In a watch's going train this wheel takes torque from its own pinion and drives the next one. It turns 8 times an hour, but in steps: it starts and stops five times a second.

Requirements:
- Drive a pinion of 10 leaves at 60 turns an hour, 4.29 mm away. That pinion has ogival watch leaves.
- Sit on its own pinion. There a 0.89 mm pilot leads to a seat 0.2 mm long, where the hardened leaves are cut down to 0.97 mm across. The full leaves behind the seat are the stop.
- Carry 0.17 N mm (8 N mm at the barrel, geared up 48 times).
- Stay inside a recess of 8.3 mm diameter, and clear a 2.4 mm pinion whose axis is 5.3 mm away.
- Run dry for years in a closed case without tarnishing.
- 6,000 a year.

Sixty turns from eight is 7.5 to 1, so 10 leaves need 75 teeth. The distance then sets the module: 2 × 4.29/85 = 0.101. Over its teeth the wheel measures 7.85 mm, which leaves 0.17 mm to the neighbouring pinion.

The load is tiny: 0.17 N mm at a radius of 3.79 mm is 0.045 N on the teeth. Inertia asks even less, though the wheel is started at every beat: it moves only 0.16° each time, and if that took no more than 2 ms, starting its 0.29 g mm² would take 0.0004 N mm. So 0.2 mm of thickness is enough. Five windows lighten the wheel, which spares its thin pivots in a knock, and leave spokes 0.35 mm wide and a rim of 0.45 mm. Both are wider than the strip is thick, so they can be punched without curling.

It is blanked from C260 brass, the teeth are broached, and gilding keeps it bright. The 0.9 mm bore is centred by the pilot; then the hard leaves bite 0.035 mm into the soft brass all round and carry the torque without a key.

The model, in FreeCAD:

```python
"""Third wheel."""

from math import cos, degrees, radians, sin, sqrt

import FreeCAD as App
import Part
from FreeCAD import Vector


def polar(radius, angle):
    return Vector(radius * cos(radians(angle)), radius * sin(radians(angle)), 0)


def module_of(a, b, teeth, leaves):
    return 2 * a.distanceToPoint(b) / (teeth + leaves)


THIRD = polar(5.3, 56)
FOURTH = polar(7.5, 90)
THIRD_TEETH = 75
FOURTH_LEAVES = 10
THIRD_MODULE = module_of(THIRD, FOURTH, THIRD_TEETH, FOURTH_LEAVES)
WHEEL = (1.45, 1.35, 1.35, 2)
WHEEL_T = 0.2
THIRD_BORE = 0.9


def flank(start, end, radius):
    chord = end - start
    sag = radius - sqrt(radius**2 - (chord.Length / 2) ** 2)
    outward = Vector(chord.y, -chord.x, 0).normalize()
    middle = (start + end) * 0.5 + outward * sag
    return Part.Arc(start, middle, end).toShape()


def toothed(teeth, module, form):
    thick, addendum, dedendum, ogive = (module * size for size in form)
    pitch = module * teeth / 2
    half = degrees(thick / 2 / pitch)
    following = 360 / teeth - half
    edges = []
    for k in range(teeth):
        angle = 360 * k / teeth
        start = polar(pitch, angle - half)
        tip = polar(pitch + addendum, angle)
        end = polar(pitch, angle + half)
        root = [
            end,
            polar(pitch - dedendum, angle + half),
            polar(pitch - dedendum, angle + following),
            polar(pitch, angle + following),
        ]
        edges += [flank(start, tip, ogive), flank(tip, end, ogive)]
        edges += [Part.LineSegment(a, b).toShape() for a, b in zip(root, root[1:])]
    return Part.Wire(edges)


outline = toothed(THIRD_TEETH, THIRD_MODULE, WHEEL)
rim_d = 6.4
hub_d = 2
bore = THIRD_BORE
spokes = 5
spoke_w = 0.35
thickness = WHEEL_T

wheel = Part.Face(outline).extrude(Vector(0, 0, thickness)).cut(
    Part.makeCylinder(rim_d / 2, thickness)
)

spoke = Part.makeBox(
    rim_d / 2 + 0.1, spoke_w, thickness, Vector(-0.05, -spoke_w / 2, 0)
)
arms = [
    spoke.rotated(Vector(0, 0, 0), Vector(0, 0, 1), 360 * k / spokes)
    for k in range(spokes)
]

result = (
    wheel
    .multiFuse(arms + [Part.makeCylinder(hub_d / 2, thickness)])
    .cut(Part.makeCylinder(bore / 2, thickness))
    .removeSplitter()
)
Part.show(result)
```
